Please design the hub that joins three folding legs to the upright of a microphone stand. Take the upright's axis and the hub's underside as datum.

- Upright: 20 mm tube, powder coated. The hub slides along it for packing and is locked by hand with an M6 bolt. The bolt presses a 12 x 12 mm shoe whose back is 17 mm from the axis. A 24 mm rim on the tube's end stops the hub from below.
- Legs: at 60°, 180° and 300°, with hinges 22 mm out and 11 mm up. Each root is 10 mm wide with an 8 mm eye radius, on an M5 bolt with an 8 mm nut.
- Under each bolt's head are a 10 mm spacer, 5 mm long, and springs that push the root sideways with 325 N.
- Spread, each leg's 10 mm wide nose pushes inward 33 mm from the axis, up to 29 mm high, with 2.3 kN.

Indoor use; 30,000 a year.

The 2.3 kN at each nose decides the material. The nose bears on a strip 4.5 mm high, so the pressure is about 51 MPa, too much for a plastic that creeps. I die-cast the hub in zinc, with a bridge about 5 mm thick behind each stop and walls of about 2.5 mm in the skirt and 2.5 to 3.7 mm round the bore, as far as the hollow reaches, 65 mm up. Above it the bore's wall is up to 9.6 mm thick and may hold pores, so the first castings must be sawn through there.

Each leg swings between two ribs about 2.7 mm thick. A 10.1 mm hole through the skirt and the near rib admits the bolt's head and lets the spacer slide. The far rib has a 5.2 mm hole, and two cast walls keep the nut from turning.

The bore is 20.5 mm, which leaves room for the coat, and 81 mm long. A bore only as tall as the 33 mm skirt would let the loose upright lean more than twice as far.

The knob's thread is tapped straight into the zinc, about 12 mm long. The leg slots and the hollow inside draw downward and the shoe's pocket opens upward. Only four small pins round the thread come from the side.

CAD program (CadQuery, mm):

```python
"""Hub."""

import math
import cadquery as cq

DRAFT, CORE_DRAFT, SEAT_DRAFT = 1.5, 1, 0.6
M6 = 6
LEGS = (60, 180, 300)
HUB_R, HUB_TOP_R, HUB_H, SKIRT_H, HUB_WALL = 34.5, 13, 81, 33, 2.5
HUB_BORE, BOSS_R, ROOM_H = 20.5, 12.8, 65
HINGE_R, HINGE_H, SLOT_W, SLOT_H, RIB = 22, 11, 10.8, 24.5, 2.5
BOLT_HOLE, ACCESS_D, STOP_FLAT = 5.2, 10.1, 0.7
BRIDGE_R, LEG_NUT_AF, NUT_POCKET = 28.5, 8, 3.5
BOX_L, BOX_W, HUB_SCREW_H = 30, 19, 73.5
HUB_SHOE_BACK = 17
SHOE_W = 12
SHOE_PLAY = 0.6
POCKET_START = 4.5
LUG_W = 16


def tan(angle):
    return math.tan(math.radians(angle))


def revolved(*corners):
    """A round body about z from its corners (r, z); a third number rounds that corner."""
    outline = cq.Sketch().face(cq.Wire.makePolygon([cq.Vector(c[0], c[1], 0) for c in corners], close=True))
    for r, z, radius in (c for c in corners if len(c) == 3):
        outline = outline.vertices(cq.selectors.NearestToPointSelector((r, z, 0))).fillet(radius).reset()
    return cq.Workplane("XZ").placeSketch(outline).revolve(360, (0, 0, 0), (0, 1, 0))


def pin(plane, d, length, draft=CORE_DRAFT):
    """A drafted core pin that stands on the plane."""
    cone = cq.Solid.makeCone(d / 2, d / 2 - length * tan(draft), length, plane.origin, plane.zDir)
    return cq.Workplane(obj=cone)


def pad(plane, width, height, length, radius=1, draft=CORE_DRAFT):
    """A drafted block with round corners that stands on the plane."""
    outline = cq.Sketch().rect(width, height).vertices().fillet(radius).reset()
    return cq.Workplane(plane).placeSketch(outline).extrude(length, taper=draft)


def drilled(plane, d, depth):
    """A drilled hole with its point, into the plane."""
    r = d / 2
    hole = revolved((0, 0), (r, 0), (r, depth), (0, depth + r / tan(59)))
    return cq.Workplane(obj=hole.val().moved(plane.location))


def facing(origin, way):
    """The plane at origin that looks along an axis; its x is the piece's x, or else y."""
    return cq.Plane(origin, (0, 1, 0) if way[0] else (1, 0, 0), way)


def skirt_r(z):
    return HUB_R - z * tan(DRAFT)


SLOT_MOUTH = SLOT_W + 2 * HINGE_H * tan(SEAT_DRAFT)
NUT_SEAT = SLOT_MOUTH / 2 + RIB + (HINGE_H + 2) * tan(SEAT_DRAFT)
LEG_DRILL = facing((HINGE_R, -HUB_R, HINGE_H), (0, 1, 0))
LEG_DRILLS = ((ACCESS_D, HUB_R - SLOT_W / 2 + 1), (BOLT_HOLE, HUB_R + NUT_SEAT + 1))


def drafted_bar(start, end, width, height, draft):
    """A bar along +x that stands on z = 0, with its width at the foot."""
    foot = width / 2
    top = foot - height * tan(draft)
    return (
        cq.Workplane("YZ", origin=(start, 0, 0))
        .polyline([(-foot, 0), (foot, 0), (top, height), (-top, height)])
        .close()
        .extrude(end - start)
    )


def leg_slot(start, height):
    """The gap that a knuckle swings in, along +x."""
    return drafted_bar(start, HUB_R + 5, SLOT_MOUTH, height, SEAT_DRAFT)


def corner_pins():
    """They core the box round the knob's thread."""
    return [pin(facing((BOX_L + 4, y, HUB_SCREW_H + z), (-1, 0, 0)), 3, BOX_L + 1 - HUB_SHOE_BACK) for y in (6.3, -6.3) for z in (4, -4)]


def nut_keeper():
    """Two walls on the far rib."""
    start = HINGE_R - LEG_NUT_AF / 2 - 2
    walls = pad(facing(((start + HUB_R) / 2, NUT_SEAT + NUT_POCKET / 2 - 0.5, 0), (0, 0, 1)),
                HUB_R - start, NUT_POCKET + 1, HUB_H, 0.5, -SEAT_DRAFT)
    return walls.cut(pad(facing((HINGE_R, NUT_SEAT, 0), (0, 0, 1)), LEG_NUT_AF + 0.6, 4 * NUT_POCKET, HUB_H, 2))


def cut_at_legs(body, tool):
    """The body with the tool, drawn along +x, cut from it at each leg."""
    for angle in LEGS:
        body = body.cut(tool.rotate((0, 0, 0), (0, 0, 1), angle))
    return body


def hub_casting():
    ribs = (
        drafted_bar(0, HUB_R, SLOT_MOUTH + 2 * RIB, HUB_H, -SEAT_DRAFT)
        .cut(leg_slot(0, HUB_H).intersect(pin(cq.Plane.XY(), 2 * BRIDGE_R, HUB_H, DRAFT)))  # leaves a bridge behind the leg's stop
        .union(nut_keeper())
    )

    # cored from below
    room = revolved((BOSS_R, 0), (HUB_R - HUB_WALL, 0), (skirt_r(SKIRT_H) - HUB_WALL, SKIRT_H - 1),
                    (BOSS_R + 3.7, ROOM_H, 1), (BOSS_R + ROOM_H * tan(CORE_DRAFT), ROOM_H, 1))
    room = room.union(pad(facing((21.5, 0, 0), (0, 0, 1)), 14, BOX_W - 4, HUB_SCREW_H - SHOE_W / 2 - 2, 2))
    room = cut_at_legs(room, ribs)

    hub = revolved((0, 0), (HUB_R, 0), (skirt_r(SKIRT_H), SKIRT_H, 3), (HUB_TOP_R, HUB_H, 1.5), (0, HUB_H))
    hub = hub.union(pad(facing((BOX_L / 2, 0, HUB_H), (0, 0, -1)), BOX_L, BOX_W, HUB_H - SKIRT_H, 2, -DRAFT))
    for core in (room, *corner_pins()):
        hub = hub.cut(core)
    hub = hub.cut(shoe_pocket(HUB_SHOE_BACK, HUB_H - HUB_SCREW_H).translate((0, 0, HUB_SCREW_H)))
    hub = cut_at_legs(hub, leg_slot(HINGE_R, SLOT_H))
    return cut_at_legs(hub, pad(facing((HUB_R - STOP_FLAT + 5, 0, 0), (0, 0, 1)), 10, 2 * LUG_W, HUB_H, 1, -DRAFT))


def shoe_pocket(back, top):
    """Open toward +z, beside a tube that runs along z; the screw lies on the x axis."""
    length = back + SHOE_PLAY - POCKET_START
    return pad(facing((POCKET_START + length / 2, 0, -SHOE_W / 2 - 0.2), (0, 0, 1)),
               length, SHOE_W + 0.2, top + SHOE_W / 2 + 1, 0.8, -CORE_DRAFT)


hub = (
    hub_casting()
    .cut(cq.Workplane("XY").circle(HUB_BORE / 2).extrude(HUB_H))
    .cut(cq.Workplane("YZ", origin=(HUB_SHOE_BACK, 0, HUB_SCREW_H)).circle(M6 / 2).extrude(BOX_L))
)
for d, depth in LEG_DRILLS:
    hub = cut_at_legs(hub, drilled(LEG_DRILL, d, depth))

result = hub
```
